The bottom outlet of a 50 L spray tank needs a closure that carries the hose fittings and stays still while a ring nut turns round it, so that the strainer can be cleaned without twisting the hoses. The nut is 3 mm thick over the closure and has an opening of 84 mm. It presses the closure's edge against the strainer's rubber rim, which is 96 mm across.

Three M10 stems pass through at (-22, -8), (22, -8) and (0, 20) mm from the middle, each sealed by a flat washer 15 mm across. Two are elbows, whose hose nuts reach outward and come within 7.4 mm of the outer face. The head of liquid is 0.08 bar, and the liquid may be any pesticide or fertiliser. 600 a year.

The closure is a disc that needs resistance to farm chemicals more than strength, so I mould it in glass-filled polypropylene. It is 95.6 mm across, to cover the rubber rim, and 3 mm thick. Held at its edge, a plain disc of that thickness sees about 1.24 × 0.008 MPa × (45/3)² = 2.2 MPa. The three holes raise that, but there is plenty in hand.

A round rib on the outer face, 83 mm across, sits in the nut's 84 mm opening and centres the plate while leaving the nut free to turn. It is 5 mm high: that takes it 2 mm past the nut, and leaves it 2.4 mm below the level of the hose nuts. Its sides have draft.

The three holes are plain, 10.2 mm, and the fittings are held by nuts, so no thread in plastic has to seal. Both faces round the holes are flat for the washers. The gate is in the middle of the inner face, so the disc fills evenly.

The model, in CadQuery:

```python
"""Outlet plate. Its rib centres it in the ring nut. z points out of the tank, which is down when fitted: the inner face is at z = 40, the outer face at z = 43."""

import cadquery as cq

NECK_H = 38
LID_WALL = 3
SEAL_D = 96
SEAL_T = 2
OUTLET_OPENING = 84  # the outlet's cap is a ring nut: it turns, and the plate with the hoses doesn't
PORT_D = 10.2
ELBOW_X = 22

LID_CEILING = NECK_H + SEAL_T
LID_TOP, OUTLET_PORTS = LID_CEILING + LID_WALL, [(-ELBOW_X, -8), (ELBOW_X, -8), (0, 20)]

r = OUTLET_OPENING / 2 - 0.5
plate = (
    cq.Workplane("XZ")
    .polyline([
        (0, LID_CEILING),
        (SEAL_D / 2 - 0.2, LID_CEILING),
        (SEAL_D / 2 - 0.3, LID_TOP),
        (r, LID_TOP),
        (r - 0.2, LID_TOP + 5),
        (r - 2, LID_TOP + 5),
        (r - 2.2, LID_TOP),
        (0, LID_TOP),
    ])
    .close()
    .revolve(360, (0, 0), (0, 1))
    .copyWorkplane(cq.Workplane("XY", origin=(0, 0, LID_TOP)))
    .pushPoints(OUTLET_PORTS)
    .hole(PORT_D)
)

result = plate
```
